- Tightens a stack of lens cells in a microscope objective's barrel and can be undone for service.
- Datum: the stack's flat rear face, 10.4 to 14.5 mm across. The tube wall that supports it starts at 13 mm; inside that it is only a thin light stop with a 10 mm opening.
- Barrel: internal M16 × 0.5 thread from 1.2 mm ahead of the datum to 3.0 mm behind, then a plain 16.2 mm recess to the barrel's end at 3.6 mm.
- Nothing may stick out of the barrel or cut into the light from the 10 mm opening.
- Only the rear is reachable, with a lens spanner.
- Load: 100 N pushing the stack rearwards, up to 5 mm off centre.
- Visible from behind, so it must not reflect light.
- 20,000 a year.

The ring has to press where the stack is supported. A 13.2 mm bore puts its bearing face over the tube wall, leaves the thin light stop unloaded and stays well outside the 10 mm opening.

It is threaded M16 × 0.5 over its full 3 mm, about six turns. Spread over roughly 60 mm² of thread, 100 N gives under 2 MPa of shear if central and under 4 MPa at 5 mm off centre. With the stack tight, the ring ends 0.6 mm inside the barrel, and 1.2 mm of thread remains ahead of it, so it can't run out of thread before it bears.

Two slots in line, 1.2 mm wide and 0.6 mm deep, take the lens spanner and leave 2.4 mm of ring under them. Chamfers of 0.3 mm start the thread. Lacquer locks it, and a spanner can break that for service.

The ring is turned and threaded from brass bar, the slots are milled, and black oxide stops reflections.

The model, in build123d:

```python
"""Retainer."""

from build123d import *

BODY_D = 24
EDGE = 0.2  # broken edges
THREAD_CHAMFER = 0.3
RETAINER_D, RETAINER_BORE, RETAINER_H = 16, 13.2, 3
SLOT_W = 1.2
SLOT_H = 0.6
UP = (Align.CENTER, Align.CENTER, Align.MIN)


def end_edges(part):
    faces = part.faces().filter_by(Plane.XY).sort_by(Axis.Z)
    return faces[0].edges() + faces[-1].edges()


with BuildPart() as retainer:
    Cylinder(RETAINER_D / 2, RETAINER_H, align=UP)
    chamfer(end_edges(retainer.part), THREAD_CHAMFER)
    Cylinder(RETAINER_BORE / 2, RETAINER_H, align=UP, mode=Mode.SUBTRACT)
    chamfer(end_edges(retainer.part).sort_by(SortBy.RADIUS)[:2], EDGE / 2)
    with Locations((0, 0, RETAINER_H - SLOT_H)):  # spanner slots
        Box(BODY_D, SLOT_W, SLOT_H, align=UP, mode=Mode.SUBTRACT)

result = retainer.part
```
